The dust bin of a robot vacuum lifts out of the top by its cover, which then comes off for emptying. Heights are from the bin's rim; lengths run forward from its rear edge.

- Rim: 134 mm wide, 113.5 long, 12 mm outer corners, 2.5 mm wall.
- A foam seal on the rim needs a flat face at height 1.3.
- Each side of the bin has a catch pad, 14 mm wide, centred at 57. It stands 1 mm out from the rim, and its underside is at -12.7.
- Bin and dust weigh 0.4 kg. One hand must lift them.
- Inside, a filter fills lengths 4.5 to 19, up to height 1.1. A flap needs everything ahead of 86, except close to the rim.
- The surrounding well is 71 mm from the centreline each side. Lid ribs pass at height 5.7.
- Owners should see the dust.
- 100,000 a year.

There is hardly any height above the rim for a handle, so the grip goes downward. Two wells, 22 x 40 mm at the top and 18 mm deep, leave a 22 mm bridge between them to pinch. They span lengths 35 to 79, clear of filter and flap.

The plate is 2 mm thick, with its underside at 1.3 for the seal. A lip inside the rim, with about 0.2 mm of play, centres it.

Two legs hold it, each 14 mm wide and 1.7 thick, with a 6 mm wide hook that catches under the pad. Passing the pad bends a leg by 0.65 mm over 14 mm. The strain is 1.5 x 1.7 x 0.65/14², about 0.8 %, which polycarbonate stands many times. It is also clear, so the dust shows.

The legs' outer faces lie 69.85 mm from the centreline, inside the well.

A slot above each hook lets a blade of the mould form it, so a two-part injection mould needs no slides. The slot leaves the seal 1.3 mm of rim there.

CAD program (build123d, mm):

```python
"""Bin cover. z counts from the floor the robot stands on, with the bin's rim at 71.7; y runs forward, with the bin's rear edge at -69."""

import math
from build123d import *

WALL, THIN, RIB = 2.5, 2, 1.5
DRAFT, DEEP_DRAFT = 1, 0.6
PLAY = 0.15
BIN_X = 67
BIN_Y = (-69, 44.5)
BIN_R = 12
COVER_Z = 73
BIN_CATCH_Y, BIN_CATCH_Z, GRIP_X = -12, 59, 22
CUT = Mode.SUBTRACT
HERE = [(0, 0)]
REAR_VIEW = Plane.XZ  # sketch (x, z), extruded toward the rear


def rect(x0, x1, y0, y1, r=0):
    with BuildSketch() as sketch:
        with Locations(((x0 + x1) / 2, (y0 + y1) / 2)):
            RectangleRounded(x1 - x0, y1 - y0, r) if r else Rectangle(x1 - x0, y1 - y0)
    return sketch.sketch


def outline(points, grow=0):
    """A closed outline through (x, y); (x, y, r) rounds that corner, and (through, to) is an arc."""
    edges, last = [], points[0][:2]
    for point in [*points[1:], points[0]]:
        arc = isinstance(point[0], tuple)
        end = point[1] if arc else point[:2]
        if math.dist(last, end) > 1e-6:
            edges.append(Edge.make_three_point_arc(last, point[0], end) if arc else Edge.make_line(last, end))
        last = end
    with BuildSketch() as sketch:
        add(Face(Wire(edges)))
        for x, y, r in (p for p in points if len(p) == 3):
            fillet(sketch.vertices().sort_by_distance((x, y))[0], r)
        if grow:
            offset(amount=grow, kind=Kind.INTERSECTION)
    return sketch.sketch


def pattern(solids, mode, at, twin):
    """The solids at each place, and with twin their mirror images on the left side too."""
    copies = [solid.moved(p if isinstance(p, Location) else Pos(*p)) for p in at for solid in solids]
    add(copies + [c.mirror(Plane.YZ) for c in copies if twin], mode=mode)


def prism(sketches, z0, z1, draft=DRAFT, mode=Mode.ADD, at=HERE, plane=Plane.XY, twin=False):
    """Extrudes sketches from z0 to z1, narrowing by the draft on the way."""
    way, solids = (0, 0, math.copysign(1, z1 - z0)), []
    for sketch in sketches if isinstance(sketches, list) else [sketches]:
        for solid in extrude(sketch, abs(z1 - z0), dir=way, mode=Mode.PRIVATE).solids():
            if draft:
                solid = solid.draft([f for f in solid.faces() if abs(f.normal_at().Z) < 0.5], Plane((0, 0, 0), z_dir=way), draft)
            solids.append(solid.moved(plane.location * Pos(0, 0, z0)))
    pattern(solids, mode, at, twin)


def bin_outline(inset=0):
    return rect(inset - BIN_X, BIN_X - inset, BIN_Y[0] + inset, BIN_Y[1] - inset, BIN_R - inset)


z0, z1, lip = COVER_Z, COVER_Z + THIN, COVER_Z - 3.5
with BuildPart() as cover:
    prism(bin_outline(), z0, z1, 0)
    prism(bin_outline(WALL + PLAY), z0, lip, 3)
    prism(bin_outline(WALL + PLAY + RIB), z0, lip, -3, CUT)
    grip = rect(GRIP_X - 13, GRIP_X + 13, BIN_CATCH_Y - 22, BIN_CATCH_Y + 22, 10)
    prism(grip, z0, z0 - 18, 3, twin=True)
    prism(rect(GRIP_X - 11, GRIP_X + 11, BIN_CATCH_Y - 20, BIN_CATCH_Y + 20, 8), z1, z0 - 16, 3, CUT, twin=True)
    x, hook = BIN_X + 1 + PLAY, BIN_CATCH_Z - 0.1
    prism(rect(BIN_X - 1, x + 1.7, BIN_CATCH_Y - 7, BIN_CATCH_Y + 7), z1, z0, 0, twin=True)
    prism(rect(x, x + 1.7, BIN_CATCH_Y - 7, BIN_CATCH_Y + 7), z0, hook - 2.5, DEEP_DRAFT, twin=True)
    prism(outline([(x + 0.5, hook), (x - 0.8, hook), (x - 0.8, hook - 0.5), (x + 0.2, hook - 2.5), (x + 0.5, hook - 2.5)]), -BIN_CATCH_Y - 3, -BIN_CATCH_Y + 3, 0, plane=REAR_VIEW, twin=True)
    prism(rect(x - 2.2, x + 0.15, BIN_CATCH_Y - 3.2, BIN_CATCH_Y + 3.2), hook, z1, -DEEP_DRAFT, CUT, twin=True)

result = cover.part
```
